The wheel carries and drives the track of a pool robot, under water. One kind serves the two driven and the two idle places, so 120,000 are needed a year. z runs outward from its inner face.
- Bearings 15 x 32 x 9 at z 2 to 11 and 14 to 23; up to 800 N on the inner one.
- Track: inside of the band at radius 80; 28 teeth to the turn, 4.8 wide at radius 75.9 and 7.2 at 81, lying from z 3.4 to 26.1. It must not wander inward.
- Drive gear, driven wheels only: a tube 56.5 across ends at z 11, with three holes for 3.5 mm screws on radius 24. Peak torque 10 N m.
- Outer disc: sits at z 26.5 and holds the track's other side; its three 3.5 mm screws, at (30, 9) and turns of 120°, land at z 24.5.
- A driver of up to 11 mm must reach body screws 54.6 from the axle.

Acetal suits a wheel that runs wet: it takes up little water and slides well against the track. Moulding gives all 28 grooves at once.

A 3 mm web lies between the bearings, from z 11 to 14, and both seats end on it. They are 31.9 across, 0.1 under the rings, to grip them, with a flared mouth. Solid plastic 80 mm in radius would sink and warp, so both faces are cored out to a thin rim that follows the grooves, a hub and six ribs on each side.

The grooves start at z 3. What remains is a flange that stops the track's teeth on the inside; on the outside the disc does it.

A low ring on the web centres the gear's tube and takes its radial force. Its three screws hold it against tilting and carry the torque: 10 N m / (3 x 0.024 m) = 139 N each. Three bosses take the disc's screws. Six holes of 12 mm in the web let the driver through; the wheel is turned until one lines up.

CAD program (build123d, mm):

```python
"""Wheel."""

from functools import cache
from math import acos, atan2, copysign, cos, degrees, dist, hypot, radians, sin, tan
from build123d import *

WALL, DRAFT, LEAST = 3, 1, 0.55  # usual and least draft
COVE = WALL / 2  # in the corners between walls and floors
S35 = (2.8, 3.9, 7.5)
AXLE_Y, AXLE_Z = 155, 86
SIDE_SCREWS = [(-196, 122), (196, 122)]  # y, z
WHEEL_R = 80
WHEEL_W = 26.5
GROOVES = 28
GROOVE_R = 75.5
WEB_Z, HUB_R, BEARING_Z, WHEEL_SEAT = 11, 19, (2, 14), 31.9  # for bearings 6002; it grips a steel ring in warm water too
DISC_FLOOR = 30.5
DISC_SCREW = (30, 9)
GEAR_SCREW_R = 24


def slope(angle):
    return tan(radians(angle))


def polar(r, angle):
    return r * cos(radians(angle)), r * sin(radians(angle))


def rect(x0, x1, y0, y1, r=0):
    return [(x0, y0, r), (x1, y0, r), (x1, y1, r), (x0, y1, r)]


def outline(corners, inset=0, z=0):
    """A closed line through corners (x, y, radius), drawn inset further in, at height z."""
    points = [Vector(c[0], c[1], z) for c in corners]
    hand = copysign(1, sum(a.cross(b).Z for a, b in zip(points, points[1:] + points[:1])))
    turns = []
    for k, p in enumerate(points):
        a, b = (p - points[k - 1]).normalized(), (points[(k + 1) % len(points)] - p).normalized()
        na, nb = (Vector(-v.Y, v.X) * hand for v in (a, b))
        p = p + (na + nb) * (inset / (1 + na.dot(nb)))
        r = corners[k][2] if len(corners[k]) > 2 else 0
        if r:
            r, half = max(r - inset * copysign(1, a.cross(b).Z * hand), 0.3), acos(a.dot(b)) / 2
            turns.append((p - a * r * tan(half), p + (b - a).normalized() * r * (1 / cos(half) - 1), p + b * r * tan(half)))
        else:
            turns.append((p,))
    edges = []
    for turn, following in zip(turns, turns[1:] + turns[:1]):
        edges += [Edge.make_three_point_arc(*turn)] if len(turn) == 3 else []
        edges.append(Edge.make_line(turn[-1], following[0]))
    return Wire(edges)


def prism(corners, z0, z1, draft=0, inset=0, on=Plane.XY):
    """The outline at z0, drawn to z1; it narrows by the draft on its way."""
    if not draft:
        return on * Solid.extrude(Face(outline(corners, inset, z0)), (0, 0, z1 - z0))
    return on * Solid.make_loft([outline(corners, inset, z0), outline(corners, inset + abs(z1 - z0) * slope(draft), z1)], ruled=True)


def rod(at, z0, z1, d, draft=0, on=Plane.XY):
    """A round post from z0 to z1, d across at z1, thicker toward z0 by the draft."""
    plane, length = Plane((*at, z0), z_dir=(0, 0, z1 - z0)), abs(z1 - z0)
    return on * (Solid.make_cone(d / 2 + length * slope(draft), d / 2, length, plane) if draft else Solid.make_cylinder(d / 2, length, plane))


def pilot(at, mouth, floor, size, on=Plane.XY):
    """The cored hole for a thread-forming screw; it narrows from its mouth."""
    return rod(at, mouth, floor, size[0] + 0.1 - 2 * abs(floor - mouth) * slope(LEAST), LEAST, on)


def turned(profile, at=(0, 0), on=Plane.XY):
    """A profile (r, z, radius) turned about an upright axis."""
    return on * Pos(*at) * Solid.revolve(Plane.XZ * Face(outline(profile)), 360, Axis.Z)


def coved(shape, z, r=COVE):
    """The shape, with its edges at height z rounded."""
    return shape.fillet(r, shape.edges().filter_by(Plane.XY).filter_by_position(Axis.Z, z - 0.01, z + 0.01))


def around(count, shape, start=0, at=(0, 0)):
    return [Pos(*at) * Rot(0, 0, start + k * 360 / count) * shape for k in range(count)]


def spots(count, at, start=0):
    return [polar(hypot(*at), degrees(atan2(at[1], at[0])) + start + k * 360 / count) for k in range(count)]


def groove(grow, z0, z1, draft):
    """One of the grooves in which the track's teeth lie."""
    return prism([(GROOVE_R, -2.6), (WHEEL_R + 4, -4.6), (WHEEL_R + 4, 4.6), (GROOVE_R, 2.6)], z0, z1, draft, -grow)


@cache
def make_wheel():
    web, rim, r = WEB_Z + WALL, WHEEL_R - 2.8, WHEEL_SEAT / 2
    with BuildPart() as part:
        add(turned([(0, 0), (WHEEL_R, 0), (WHEEL_R - 0.25, WHEEL_W), (0, WHEEL_W)]))
        # Both faces are cored out, to an even rim, a web, a hub and a ring that centres the gear
        for z0, z1 in ((WEB_Z, 0), (web, WHEEL_W)):
            add(coved(rod((0, 0), z1, z0, 2 * rim, LEAST).cut(*around(GROOVES, groove(2.6, z0, z1, LEAST), 90)), z0, 1), mode=Mode.SUBTRACT)
        add([rod((0, 0), WEB_Z, BEARING_Z[0], 2 * HUB_R - 0.4, DRAFT), rod((0, 0), web, BEARING_Z[1] + 9, 2 * HUB_R - 0.4, DRAFT),
             turned([(28.35, WEB_Z), (28.6, WEB_Z - 3), (30.4, WEB_Z - 3), (30.6, WEB_Z)]), *(rod(at, web, DISC_FLOOR - 6, S35[2], DRAFT) for at in spots(3, DISC_SCREW))])
        add(around(6, prism(rect(HUB_R - 1.5, rim + 0.7, -1.2, 1.2), web, WHEEL_W - 5, DRAFT), 30) + around(6, prism(rect(29.5, rim + 0.7, -1.2, 1.2), WEB_Z, 3, DRAFT), 30))
        add(around(GROOVES, groove(0, 3, WHEEL_W, -LEAST), 90), mode=Mode.SUBTRACT)
        seat = lambda z, way: turned([(0, z), (r, z), (r, z + way * 7.5), (16.4, z + way * 9), (0, z + way * 9)])
        add([seat(WEB_Z, -1), seat(web, 1), rod((0, 0), WEB_Z, web, 28), *(rod(at, WEB_Z, web, S35[1]) for at in spots(3, (GEAR_SCREW_R, 0), 60)),
             *(pilot(at, DISC_FLOOR - 6, web - 0.5, S35) for at in spots(3, DISC_SCREW))], mode=Mode.SUBTRACT)
        # A driver reaches the body's screws through the web
        add([rod(at, WEB_Z, web, 12) for at in spots(6, (dist(SIDE_SCREWS[1], (AXLE_Y, AXLE_Z)), 0))], mode=Mode.SUBTRACT)
    return part.part


result = make_wheel()
```
